- Back wall of the slot from which a robot's front laser scanner looks out, under the load deck. It hides the inside and should cost as little view as possible.
- Datum: the scanner's axis and the slot's floor, a 2 mm aluminium sheet.
- The deck's edge is 32 mm above the floor and must not touch the wall.
- The shell's inner side faces are 253 mm out; the slot ends there 230 mm behind the axis.
- Four deck screws lie behind the wall, 115 and 155 mm to each side and 15 mm up, in sleeves that start 134 mm back. A hex key must reach them from the front.
- Behind them a steel bar reaches 195 mm out, its front 145 mm back. Bar and sleeves belong to the deck, which slides 12 mm forward off its pins before it lifts.
- Warm air should get out. 200 a year.

The wall carries nothing, so it is a strip of 2 mm 5052 aluminium, laser-cut and bent twice, and welded to the floor.

Its middle runs straight across, 118 mm behind the scanner. This leaves about 15 mm to the screws' sleeves, and still 3 mm when the deck has slid forward. At 194 mm to each side it turns and slants back to the slot's ends. The scanner then sees about 31 degrees behind square on each side; a wall straight across to the shell would cut that to 25. The slanted part passes about 11 mm outside the steel bar's corner, and about 5 mm after that slide.

It is 29 mm high, so 3 mm of air stays under the deck's edge and the deck can't rest on it.

Four 12 mm holes face the screws. They pass a hex key with room to tilt, so the deck comes off without lifting the robot, and they also let warm air out.

The part in OpenSCAD (millimetres):

```openscad
// Front slot wall. The origin is 420 mm behind the scanner's axis, at half the wall's height; the front is -y. The constants give heights above the ground.

$fn = 96;

WIDTH = 510;
SLOT_Z = 165;  // floor of both lidar slots
DECK_Z = 220;
DECK_EDGE = 23;
SKIN = 2;  // sheet of shell, deck and light brackets
DECK_GAP = 3;  // between shell and deck, so that the deck never bears on the shell
NECK_TOP = DECK_Z - DECK_EDGE - DECK_GAP;
FRONT_NECK = [-190, 194, -302];  // y where the slot ends at the side; x and y of the back wall's corner
DECK_SCREW_XS = [-155, -115, 115, 155];
DECK_SCREW_Z = 180;
ACCESS_D = 12;  // the deck's screws are reached along the front lidar slot, with the robot on its wheels
SIDES = [-1, 1];
EPS = 0.1;

// One face of the folded sheet, from left to right, at distance d outside the centre line; r is the centre line's bend radius.
function neck_edge(neck, r, d) =
    let (
        side_y = neck[0], x = neck[1], y = neck[2],
        side_x = WIDTH / 2 - 1.5 * SKIN,
        turn = atan2(side_y - y, side_x - x),
        bend_x = x - r * tan(turn / 2),
        steps = ceil($fn * turn / 360)
    )
    [
        [-side_x - d * sin(turn), side_y - d * cos(turn)],
        for (s = SIDES, i = [0:steps])
            let (a = turn * (i / steps + (s - 1) / 2))
            [s * bend_x + (r + d) * sin(a), y + r - (r + d) * cos(a)],
        [side_x + d * sin(turn), side_y - d * cos(turn)]
    ];

// Sheet of thickness t along the neck, with inside radius r, half its width to each side.
module folded(neck, t, r, width) {
    outer = neck_edge(neck, r + t / 2, t / 2);
    inner = neck_edge(neck, r + t / 2, -t / 2);
    linear_extrude(height = width, center = true)
        polygon(concat(outer, [for (i = [len(inner) - 1:-1:0]) inner[i]]));
}

module wall(neck, hole_xs) {
    difference() {
        folded(neck, SKIN, SKIN, NECK_TOP - SLOT_Z);
        // the way to the deck's screws, and the warm air's way out
        for (x = hole_xs)
            translate([x, neck[2], DECK_SCREW_Z - (SLOT_Z + NECK_TOP) / 2])
                rotate([90, 0, 0])
                    cylinder(d = ACCESS_D, h = SKIN + 2 * EPS, center = true);
    }
}

wall(FRONT_NECK, DECK_SCREW_XS);
```
